A toothed hub passes a gearbox's torque to a plastic coupling sleeve and lets the shafts run slightly out of line.

- Shaft: 14 mm, 30 mm long, with a 5 × 5 × 25 key that starts 2.5 mm from the tip. The hub's end is flush with the tip.
- Sleeve: 20 internal teeth, module 1.5, with 0.5 degree of draft. It covers the shaft's last 17 mm.
- Tilt in the sleeve: up to 1 degree, without the teeth bearing on their ends.
- Peak torque 24 Nm in both directions, up to 1,200 rpm.
- It must not creep along the shaft, and must come off with simple tools.
- Behind it, the shaft steps up to 17 mm, 30 mm from the tip.
- 1,000 a year, in dust and splashes.

Tilt shapes the teeth. They are 9.5 mm wide, and each flank falls away by 0.1 mm toward both ends. The slope there is 2 × 0.1/4.75, or 2.4 degrees, more than 1 degree of tilt and 0.5 degree of draft together. The tips are crowned from 33 mm in the middle to 32 mm at the ends.

The hub is turned from C45 and hobbed, with the hob following the barrel. The keyway is broached.

A 25 mm boss brings the length to 23 mm. The key's straight part then bears over 18 mm and about 2 mm of height, so at peak it presses with 24/(0.007 × 0.002 × 0.018) = 95 MPa, which C45 takes.

An M5 set screw, 18.5 mm from the tip, stops creep. It sits a quarter turn from the keyway, where the wall is 5.5 mm thick; over the keyway it is only 3.2 mm.

The part in CadQuery (millimetres):

```python
"""Coupling hub."""

import math
import cadquery as cq

edge = 0.3
lead_in = 0.5
pressure_angle = 20
shaft_d = 14
key_w = 5
hub_keyway_depth = 2.3
coupling_module, coupling_teeth = 1.5, 20
coupling_d, coupling_l, crown_w, crown_z, crown_drop = 25, 23, 9.5, 1, 0.5
barrel = 0.1  # each flank falls away so far toward both ends, to a slope of 2.4 degrees: it bears inside its face at the teeth's draft and 1 degree of tilt
set_screw = 5
set_screw_back = 4.5
sleeve_play = 0.1


def polar(r, angle):
    return r * math.cos(math.radians(angle)), r * math.sin(math.radians(angle))


crown_d = coupling_module * (coupling_teeth + 2)


def tooth_half_angle(gear_module, teeth, r, thinner):
    """Half the angle that an involute tooth takes up at radius r, in degrees."""
    alpha = math.radians(pressure_angle)
    pitch_r = gear_module * teeth / 2
    beta = math.acos(min(1, pitch_r * math.cos(alpha) / r))
    return math.degrees((math.pi * gear_module / 2 - thinner) / (2 * pitch_r) + math.tan(alpha) - alpha - math.tan(beta) + beta)


def gear_outline(z, gear_module, teeth, thinner, addendum=1.0, dedendum=1.25):
    """Involute teeth, the first on +x."""
    pitch_r = gear_module * teeth / 2
    tip, root = pitch_r + addendum * gear_module, pitch_r - dedendum * gear_module
    foot = pitch_r * math.cos(math.radians(pressure_angle))
    middle = 0.6 * foot + 0.4 * tip
    half, middle_half, tip_half = (tooth_half_angle(gear_module, teeth, r, thinner) for r in (foot, middle, tip))
    pitch = 360 / teeth
    outline = cq.Workplane("XY", origin=(0, 0, z)).moveTo(*polar(root, -half))
    for a in (k * pitch for k in range(teeth)):
        outline = (
            outline.lineTo(*polar(foot, a - half))
            .threePointArc(polar(middle, a - middle_half), polar(tip, a - tip_half))
            .threePointArc(polar(tip, a), polar(tip, a + tip_half))
            .threePointArc(polar(middle, a + middle_half), polar(foot, a + half))
            .lineTo(*polar(root, a + half))
            .threePointArc(polar(root, a + pitch / 2), polar(root, a + pitch - half))
        )
    return outline.close().val()


flanks = [
    gear_outline(crown_z + (k + 1) * crown_w / 2, coupling_module, coupling_teeth, sleeve_play + 2 * barrel * abs(k), 1.1)
    for k in (-1, 0, 1)
]
crown = (
    cq.Workplane("XZ")
    .moveTo(crown_d / 2 - crown_drop, crown_z)
    .threePointArc((crown_d / 2, crown_z + crown_w / 2), (crown_d / 2 - crown_drop, crown_z + crown_w))
    .lineTo(0, crown_z + crown_w)
    .lineTo(0, crown_z)
    .close()
    .revolve(360, (0, 0), (0, 1))
)
coupling_boss = cq.Workplane("XY").circle(coupling_d / 2).extrude(coupling_l).faces("|Z").edges().chamfer(edge)
keyway = cq.Workplane("XY").box(shaft_d / 2 + hub_keyway_depth, key_w, coupling_l, centered=(False, True, False))
screw_hole = (
    cq.Workplane("XZ")
    .center(0, coupling_l - set_screw_back)
    .circle(set_screw / 2)
    .extrude(coupling_d / 2)
)

result = (
    cq.Workplane(obj=cq.Solid.makeLoft(flanks))
    .intersect(crown)
    .union(coupling_boss)
    .faces(">Z")
    .workplane(origin=(0, 0, 0))
    .hole(shaft_d)
    .faces("<Z or >Z")
    .edges("%CIRCLE")
    .edges(cq.selectors.RadiusNthSelector(0))
    .chamfer(lead_in)
    .cut(keyway)
    .cut(screw_hole)
)
```
